Beside the cooking bay of a kitchen robot stands a narrow pillar with a tilt bearing, cables and water pipes in it. Wanted: its front, top and back skin.

- Datum: floor (z), front (y), bay face (x, outward), in mm.
- The inner wall is given, and its edge lies inside this skin. The skin's outside runs through y/z 0/100, 0/345, 220/1,100, 900/1,100 and 900/100.
- A screwed cover, 1.2 thick, closes the outer side; its outer face is at x 90. Cables inside reach x 86.
- Water inlet G1/2 (20.96 thread) through the back at x 45, z 720.
- Spray gun outlet, same thread, through the sloping front at x 50, 385 up the slope from z 345.
- Gun clip: two 4.2 tapping screws at x 14 and 32, 497 up the slope.
- Load: gun and hose only. Daily hosing. Yearly need: 200.

With so little load, corrosion and water decide. I use 1.5 mm 304 stainless in one strip, laser-cut flat and folded three times: 90° at the back, about 74° at the top of the slope and 16° at the knee. No seam crosses the front, top or back.

Cables reach x 86, so nothing may stick inward near the cover except at the edges. A 22 mm flange runs along each face there, mitred at the bends. Its face lies at x 88.8, and the 1.2 mm cover brings the side to 90. Nineteen 3.3 mm pilot holes take the cover's tapping screws. The short lower front needs only one of them.

To fold freely, the flanges stop short of each other at each of the three bends. Left open, that would miss the need for daily hosing. It leaves a notch in the skin's edge, 3 mm wide and 3 to 7 mm long, which the cover doesn't close. From each notch the mitre runs on as a slit, 1.4 to 2 mm wide, which starts right where the cover first touches the flange. Water would get in there to the cables, so all three notches and their mitres are welded shut and ground flush before the cover goes on. The model shows the finished corners; in the flat blank each flange ends 1 mm short of them.

Both water fittings get 21.5 mm holes, about 0.5 mm over their threads, and each is clamped by a nut. The clip's screws cut their own thread in 3.3 mm holes.

The model, in build123d:

```python
"""Pillar wrap. Here x starts in the middle of the bay: the bay face, x 0 in the brief, lies at x 355."""

import math
from build123d import *

SHEET, COVER = 1.5, 1.2  # welded skins, removable covers
BAY = 355
PILLAR_W = 90
DEPTH = 900
RIGHT = BAY + PILLAR_W
SKIRT = 100
KNEE = 345
PILLAR_TOP = 1100
PILLAR_LEAN = 220  # how far the pillar's front falls back above the knee
COVER_PILOT = 3.3


def spread(first, last, count):
    return [first + (last - first) * k / (count - 1) for k in range(count)]


def facing(point, normal, x_dir=None):
    """A place at point whose z axis is normal."""
    return Location(Plane(origin=point, x_dir=x_dir, z_dir=normal))


def beside(path, gap):
    """The corners of an open path, moved by gap to its left."""
    points = [Vector(*p) for p in path]
    normals = [Vector(0, 0, 1).cross(b - a).normalized() for a, b in zip(points, points[1:])]
    pairs = zip([normals[0], *normals], [*normals, normals[-1]])
    return [tuple(p + (m + n) * (gap / (1 + m.dot(n))))[:2] for p, (m, n) in zip(points, pairs)]


def turns(path):
    """The angle by which a path turns left at each of its inner corners."""
    ways = [math.atan2(b[1] - a[1], b[0] - a[0]) for a, b in zip(path, path[1:])]
    return [(math.degrees(b - a) + 180) % 360 - 180 for a, b in zip(ways, ways[1:])]


def bent_section(path, t, radii=None):
    """Sheet t thick on the left of path. The inside radius of each corner is t, or as listed."""
    radii = radii or [t] * (len(path) - 2)
    back, left = beside(path, t), [a > 0 for a in turns(path)]
    with BuildSketch() as section:
        with BuildLine():
            FilletPolyline(*path, radius=[r + t * k for r, k in zip(radii, left)])
            FilletPolyline(*back, radius=[r + t * (not k) for r, k in zip(radii, left)])
            Line(path[0], back[0])
            Line(path[-1], back[-1])
        make_face()
    return section.sketch


def edge_flange(start, end, out, fold, t, width, mitres=(0, 0)):
    """A flange folded 90 degrees toward fold from the sheet's edge start-end, which lies on the bend's outer side."""
    start, end, out, fold = (Vector(*v) for v in (start, end, out, fold))
    along, length = (end - start).normalized(), (end - start).length
    with BuildPart() as flange:
        with BuildSketch(Plane(start + fold * 2 * t, out, out.cross(fold))):
            Circle(2 * t)
            Circle(t, mode=Mode.SUBTRACT)
            Rectangle(2 * t, 2 * t, align=(Align.MIN, Align.MAX), mode=Mode.INTERSECT)
        extrude(amount=length, dir=along)
        with BuildSketch(Plane(start + out * t, along, along.cross(fold))):
            Polygon((0, 2 * t), (length, 2 * t), (length - mitres[1], width), (mitres[0], width), align=None)
        extrude(amount=t, dir=out)
    return flange.part


def corner_weld(end, out, fold, t, angle):
    """The weld that carries a flange's bend from its end round a corner of the strip, ground flush."""
    centre = end + fold * 2 * t
    with BuildPart() as weld:
        with BuildSketch(Plane(centre, out, out.cross(fold))):
            Circle(2 * t)
            Circle(t, mode=Mode.SUBTRACT)
            Rectangle(2 * t, 2 * t, align=(Align.MIN, Align.MAX), mode=Mode.INTERSECT)
        revolve(axis=Axis(centre, (1, 0, 0)), revolution_arc=angle)
    return weld.part


PILLAR_PATH = [(DEPTH, SKIRT), (DEPTH, PILLAR_TOP), (PILLAR_LEAN, PILLAR_TOP), (0, KNEE), (0, SKIRT)]
RETURN, SCREW_INSET = 22, 12
GUN_X, GUN_UP, OUTLET_X, OUTLET_UP = 378, 515, 405, 385  # up the pillar's slope from the knee
CLIP_HOLES = [(-9, -18), (9, -18)]
INLET_X, INLET_Z, WATER_HOLE = 400, 720, 21.5  # G1/2 bulkheads
SLOPE = Vector(0, PILLAR_LEAN, PILLAR_TOP - KNEE).normalized()


def on_slope(x, up):
    """A place on the pillar's sloping front: z points out, y up the slope."""
    return facing(Vector(x, 0, KNEE) + SLOPE * up, Vector(1, 0, 0).cross(SLOPE), (1, 0, 0))


def cover_screws(path, rows):
    """y and z of the screws along each flange of a wrap; rows gives (count, from its start, from its end)."""
    line, points = [Vector(*p) for p in beside(path, SCREW_INSET)], []
    for a, b, (count, first, last) in zip(line, line[1:], rows):
        runs = spread(first, (b - a).length - last, count) if count > 1 else [first]
        points += [tuple(a + (b - a).normalized() * run)[:2] for run in runs]
    return points


PILLAR_SCREWS = cover_screws(PILLAR_PATH, [(6, 148, 140), (6, 18, 16), (6, 132, 12), (1, 118, 0)])


def wrap(path, wall_x, cover_x, screws):
    """Front, top and back in one strip, with a flange along each for the side cover."""
    out = math.copysign(1, cover_x - wall_x)
    edge = cover_x - out * 2 * SHEET
    halves = [0, *(math.tan(math.radians(a / 2)) for a in turns(path)), 0]
    with BuildPart() as strip:
        extrude(Plane.YZ.offset(wall_x) * bent_section(path, SHEET), amount=abs(edge - wall_x), dir=(out, 0, 0))
        for a, b, k0, k1 in zip(path, path[1:], halves, halves[1:]):
            a, b = Vector(edge, *a), Vector(edge, *b)
            way = (b - a).normalized()
            # Drawn with the mitres welded shut; in the flat blank each flange ends 1 short of its corner
            start, end = a + way * (2 * SHEET * k0), b - way * (2 * SHEET * k1)
            mitres = [(RETURN - 2 * SHEET) * k for k in (k0, k1)]
            add(edge_flange(start, end, (out, 0, 0), Vector(1, 0, 0).cross(way), SHEET, RETURN, mitres))
            if k1:
                add(corner_weld(end, Vector(out, 0, 0), Vector(1, 0, 0).cross(way), SHEET, math.degrees(2 * math.atan(k1))))
        with BuildSketch(Plane.YZ.offset(cover_x)):
            with Locations(*screws):
                Circle(COVER_PILOT / 2)
        extrude(amount=SHEET, dir=(-out, 0, 0), mode=Mode.SUBTRACT)
    return strip.part


with BuildPart() as pillar:
    add(wrap(PILLAR_PATH, BAY, RIGHT - COVER, PILLAR_SCREWS))
    with Locations(on_slope(OUTLET_X, OUTLET_UP), facing((INLET_X, DEPTH, INLET_Z), (0, 1, 0))):
        Hole(WATER_HOLE / 2, depth=SHEET)
    with Locations(*[on_slope(GUN_X + x, GUN_UP + y) for x, y in CLIP_HOLES]):
        Hole(COVER_PILOT / 2, depth=SHEET)

result = pillar.part
```
